- The stud by which a leg receiver grips and aligns a prosthetic foot.
- Heights count from the rim of its seat, flush with the dome around it.
- Receiver: four M8 set screws at 15 N m press on four faces, 17 mm across near the top and leaning in 14° toward the base. Total height 11.5 mm.
- Seat in the part below: a round recess 23.5 mm across and 3 mm deep, then a square pocket of 16 mm with 4.5 mm corner radii, 4.3 mm deep.
- An M10 bolt comes up the axis. Its tip ends 3.4 mm under the top, and it is tightened to 40 N m.
- Ultimate moment at the base: 235 N m, with the receiver rocking on the dome 17 mm off the axis.
- Skin moisture; made 1,500 times a year.

Set screws would dent a soft stud and lose the alignment, so this is stainless steel 420, hardened to 34 HRC and polished. Most of it is round: it is turned, drilled and tapped from bar, and then the square and the four faces are milled.

The rocking receiver tries to lift the stud with about 235 / 0.017 = 13.8 kN. The bolt's preload is about 40 / (0.2 × 0.010) = 20 kN, so the collar stays seated. The thread runs through the full height, and about 13 mm of it is engaged.

The square spigot, 15.9 mm with 0.12 mm of play, stops the stud from turning when the bolt is tightened. It is 4 mm long, short of the pocket's floor, so the collar takes the load.

The faces end in a 3 mm root radius, because the base is the narrowest section, 13.8 mm across.

The model, in CadQuery:

```python
"""Pyramid. z = 0 is the rim of the collar, which lies flush with the dome."""

import math
import cadquery as cq

LEAD_IN = 0.4
UPPER_BOLT = 10
COLLAR_D, COLLAR_DEPTH = 23.5, 3
SPIGOT_FLATS, SPIGOT_CORNER, SPIGOT_DEPTH = 16, 4.5, 4
SEAT_PLAY = 0.12
PYRAMID_HEIGHT, PYRAMID_FLATS, PYRAMID_LEAN, PYRAMID_ROOT = 11.5, 17, 14, 3
HEAD_D, HEAD_CROWN, HEAD_BAND, NECK_D, NECK_Z, NECK_ROOT = 21, 1.5, 1.5, 18, 3, 2.4
PYRAMID_SINK = 12


def polar(r, angle, centre=(0, 0)):
    return (centre[0] + r * math.cos(math.radians(angle)), centre[1] + r * math.sin(math.radians(angle)))


def tan(angle):
    return math.tan(math.radians(angle))


def pyramid_flank():
    """One face of the pyramid from the side: its top, and the start and end of the root radius."""
    top = (PYRAMID_FLATS / 2, PYRAMID_HEIGHT - HEAD_CROWN)
    z = PYRAMID_ROOT + 0.3
    centre = (top[0] - (top[1] - z) * tan(PYRAMID_LEAN) + PYRAMID_ROOT / math.cos(math.radians(PYRAMID_LEAN)), z)
    return (top[0] + 2 * tan(PYRAMID_LEAN), top[1] + 2), polar(PYRAMID_ROOT, 180 - PYRAMID_LEAN, centre), polar(PYRAMID_ROOT, 270, centre)


def pyramid_turned():
    """The turned outline as (r, z), from the top down to the collar; the root radius lies between the fifth point and the sixth."""
    collar, brim = (COLLAR_D - SEAT_PLAY) / 2, PYRAMID_HEIGHT - HEAD_CROWN
    return [(PYRAMID_SINK / 2 + 0.5, PYRAMID_HEIGHT), (HEAD_D / 2 - 1, brim + 0.4), (HEAD_D / 2, brim - 0.5), (HEAD_D / 2, brim - HEAD_BAND),
            (NECK_D / 2, NECK_Z), (collar - 0.8, 0.6), (collar, 0), (collar, LEAD_IN - COLLAR_DEPTH), (collar - LEAD_IN, -COLLAR_DEPTH)]


def spigot():
    return (
        cq.Workplane("XY", origin=(0, 0, -COLLAR_DEPTH))
        .rect(SPIGOT_FLATS - SEAT_PLAY, SPIGOT_FLATS - SEAT_PLAY)
        .extrude(-SPIGOT_DEPTH)
        .edges("|Z").fillet(SPIGOT_CORNER)
        .faces("<Z").edges().chamfer(LEAD_IN)
    )


turned = pyramid_turned()
top, root, floor = pyramid_flank()

part = (
    cq.Workplane("XZ")
    .polyline([*turned[5:], (0, -COLLAR_DEPTH), (0, PYRAMID_HEIGHT), *turned[:5]])
    .radiusArc(turned[5], -NECK_ROOT)
    .close()
    .revolve(360, (0, 0, 0), (0, 1, 0))
    .union(spigot())
)

flank = (
    cq.Workplane("XZ")
    .polyline([floor, (COLLAR_D, floor[1]), (COLLAR_D, top[1]), top, root])
    .radiusArc(floor, -PYRAMID_ROOT)
    .close()
    .extrude(COLLAR_D, both=True)
)
for turn in range(0, 360, 90):
    part = part.cut(flank.rotate((0, 0, 0), (0, 0, 1), turn))

for end in (">Z", "<Z"):
    part = part.faces(end).workplane(origin=(0, 0, 0)).cskHole(UPPER_BOLT, PYRAMID_SINK, 90)

result = part
```
